A motor's power lead leaves through a plastic hood on top of the housing. Design the seal between lead, hood and housing. Datum: the housing's top face, Z up; X runs from the hood's front edge along the lead into the hood.

- Lead: 6.2 mm round, axis at Z 5.5.
- Hood: foot 19.5 mm long and 21 mm wide, held 0.8 mm above the housing on two 4.6 mm feet at X 13.2, Y ±11.75, inside screw lobes. Its roof, and its walls up to Z 5.6, are 1.6 mm thick. Outside, it narrows to 20.2 mm at Z 5.6 and to 14.4 mm at its top, Z 11.5; inside, to 17 mm at Z 5.6 and to 11.2 mm under the roof, Z 9.9.
- Hood's front wall: 1.6 mm thick, with an arched notch 7.6 mm wide at the foot, 7.3 higher up, its top at Z 9.2.
- A metal flange, 8.7 mm across, is crimped on the lead with its front at X 3.1. It must pull on the wall, not on the cores, at 60 N.
- Four cores turn down through an opening in the housing, 13 mm across and 6.8 mm along, centred at X 14.9, with a cast edge above and below. The wall there is 3.5 to 5.4 mm thick.
- IP43, oil mist; 20,000 a year.

Three joints meet here, so one nitrile moulding seals them all. A sole 1.1 mm thick lies under the whole hood and its lobes and is squeezed to 0.8 mm, or 27%. Holes round the hood's feet let those bottom on the housing and limit the squeeze.

A neck 7.8 mm wide fills the notch with 0.1 to 0.25 mm of squeeze a side. The 6.0 mm bore grips the 6.2 mm lead. In front, a sleeve with two ribs runs 7.4 mm along the lead and supports it where it bends.

Behind the wall a collar about 1.4 mm thick fills the hood up to the flange. The pull goes from flange through collar to wall, on about 10 mm² of rubber beside the notch: 60 / 10 = 6 MPa, which needs a pull test.

Under the sole a bush 3 mm deep lines the upper part of the opening, so the cores rub on rubber and not on the upper cast edge. The lower edge, 0.5 to 2.4 mm further down, stays bare. The bush stands about 0.9 mm proud of the opening's sides, which keeps slack cores off that edge, but a core drawn tight to one side can rub on it: the edge must be deburred and the cores left slack.

The part in FreeCAD (millimetres):

```python
"""Power grommet. A ribbed sleeve for the lead."""

import math
import FreeCAD as App
import Part
from FreeCAD import Vector

DRAFT = 1
CORE_DRAFT = 2
WINDOW_CORNER = 2
HOOD_WALL, SOLE_T, SOLE_GAP, EAR_D, GROMMET_RIB_T = 1.6, 1.1, 0.8, 6.8, 1.8
FOOT_D, NECK_SQUEEZE, LEAD_GRIP = 4.6, 0.2, 0.1  # a foot under each ear stops the sole's squeeze at 27%
GROMMET_END = HOOD_WALL + 1.5
NECK_WALL = 0.6
POWER_HOOD = dict(levels=[(0, 19.5, 21), (4.8, 19.3, 20.2), (10.7, 17.6, 14.4)], ear=(13.2, 11.75), flare=22,
                  lead=6.2, axis=5.5, sleeve=(9.5, 9.8), ribs=[(-4.1, 15, 10.7), (-7.4, 12.6, 10.1)], window=(14.9, 6.8, 13))


def slope(degrees):
    return math.tan(math.radians(degrees))


def outline(points, plane=App.Placement()):
    """A closed outline through (u, v) or (u, v, corner radius)."""
    corners = [plane.multVec(Vector(p[0], p[1], 0)) for p in points]
    ends, arcs = [], []
    for i, corner in enumerate(corners):
        if len(points[i]) < 3:
            ends.append((corner, corner))
            arcs.append(None)
            continue
        radius = points[i][2]
        back = (corners[i - 1] - corner).normalize()
        ahead = (corners[(i + 1) % len(corners)] - corner).normalize()
        half = back.getAngle(ahead) / 2
        reach = radius / math.tan(half)
        start, end = corner + back * reach, corner + ahead * reach
        middle = corner + (back + ahead).normalize() * (radius / math.sin(half) - radius)
        ends.append((start, end))
        arcs.append(Part.Arc(start, middle, end).toShape())
    edges = []
    for i, arc in enumerate(arcs):
        if arc:
            edges.append(arc)
        edges.append(Part.LineSegment(ends[i][1], ends[(i + 1) % len(ends)][0]).toShape())
    return Part.Face(Part.Wire(edges))


def mirrored(points):
    return [(p[0], -p[1], *p[2:]) for p in reversed(points)]


def rounded_rectangle(x, length, width, radius, z=0):
    """A level rectangle with rounded corners, from x on and centred across."""
    return outline([(x, -width / 2, radius), (x + length, -width / 2, radius),
                    (x + length, width / 2, radius), (x, width / 2, radius)],
                   App.Placement(Vector(0, 0, z), App.Rotation()))


def tapered(middle, length, width, radius, z, depth, draft):
    """A rounded block from z down, which narrows by the draft."""
    inset = depth * slope(draft)
    top = rounded_rectangle(middle - length / 2, length, width, radius, z)
    bottom = rounded_rectangle(middle - length / 2 + inset, length - 2 * inset, width - 2 * inset, radius - inset, z - depth)
    return Part.makeLoft([top.OuterWire, bottom.OuterWire], True, True)


def arch(x, width, height, radius, foot=0):
    """An upright section with a rounded top, across the lead at x."""
    return outline([(-width / 2, foot), (width / 2, foot), (width / 2, height, radius), (-width / 2, height, radius)],
                   App.Placement(Vector(x, 0, 0), App.Rotation(Vector(1, 1, 1), 120)))


def hood_body(hood, inset=0):
    """The hood's outer shape, or with inset the room inside it."""
    top = hood["levels"][-1][0]
    sections = []
    for z, length, width in hood["levels"]:
        front = z * slope(1.5) + inset
        section = rounded_rectangle(front, length - front - inset, width - 2 * inset, 0.8 if inset else 1.6, min(z, top - inset))
        sections.append(section.OuterWire)
    body = Part.makeLoft(sections, True, True)
    rim = [e for e in body.Edges if e.CenterOfMass.z > top - inset - 0.01]
    return body.makeFillet(0.5 if inset else 1.2, rim)


def hood_ears(hood):
    """Two lobes for the screws, which flare into the side walls."""
    (x, y), root = hood["ear"], hood["levels"][0][2] / 2 - 1
    tip = y + EAR_D / 2
    half = lambda at: EAR_D / 2 * slope(45 - hood["flare"] / 2) + (tip - at) * slope(hood["flare"])
    side = [(x + half(root), root), (x + half(tip), tip, EAR_D / 2 - 0.2), (x - half(tip), tip, EAR_D / 2 - 0.2), (x - half(root), root)]
    return outline(side + mirrored(side))


BUSH_T, BUSH_H = 0.9, 3


def grommet_bore(hood):
    nose = hood["ribs"][-1][0]
    return Part.makeCylinder(hood["lead"] / 2 - LEAD_GRIP, GROMMET_END - nose, Vector(nose, 0, hood["axis"]), Vector(1, 0, 0))


def grommet_window(hood):
    """The opening through which the cores leave the sole."""
    middle, along, across = hood["window"]
    return tapered(middle, along - 2 * BUSH_T, across - 2 * BUSH_T, WINDOW_CORNER - BUSH_T, SOLE_T, SOLE_T + BUSH_H, DRAFT)


hood = POWER_HOOD

(_, length, width), (x, y), (middle, along, across) = hood["levels"][0], hood["ear"], hood["window"]
nose, neck, (sleeve_w, sleeve_h) = hood["ribs"][-1][0], hood["lead"] / 2 + NECK_WALL + NECK_SQUEEZE, hood["sleeve"]

collar = hood_body(hood, HOOD_WALL + 0.03).translated(Vector(0, 0, SOLE_GAP))
collar = collar.common(Part.makeBox(GROMMET_END, 40, 20, Vector(0, -20, 0)))

part = rounded_rectangle(0, length, width, 1.6).extrude(Vector(0, 0, SOLE_T))
part = part.fuse(hood_ears(hood).extrude(Vector(0, 0, SOLE_T)))
for side in (-y, y):
    part = part.cut(Part.makeCylinder(FOOT_D / 2 + 0.1, SOLE_T + 2, Vector(x, side, -1)))
part = part.removeSplitter()
part = part.fuse(tapered(middle, along, across, WINDOW_CORNER, 0, BUSH_H, CORE_DRAFT))
part = part.cut(grommet_window(hood))
part = part.fuse(arch(nose, sleeve_w, sleeve_h, sleeve_w / 2 - 0.25).extrude(Vector(-nose, 0, 0)))
part = part.fuse(arch(0, 2 * neck, hood["axis"] + neck, neck - 0.05).extrude(Vector(GROMMET_END, 0, 0)))
part = part.fuse(collar).removeSplitter()
for at, rib_w, rib_h in hood["ribs"]:
    part = part.fuse(arch(at, rib_w, rib_h, 3).extrude(Vector(GROMMET_RIB_T, 0, 0)))
part = part.removeSplitter().cut(grommet_bore(hood))

result = part.removeSplitter()
Part.show(result)
```
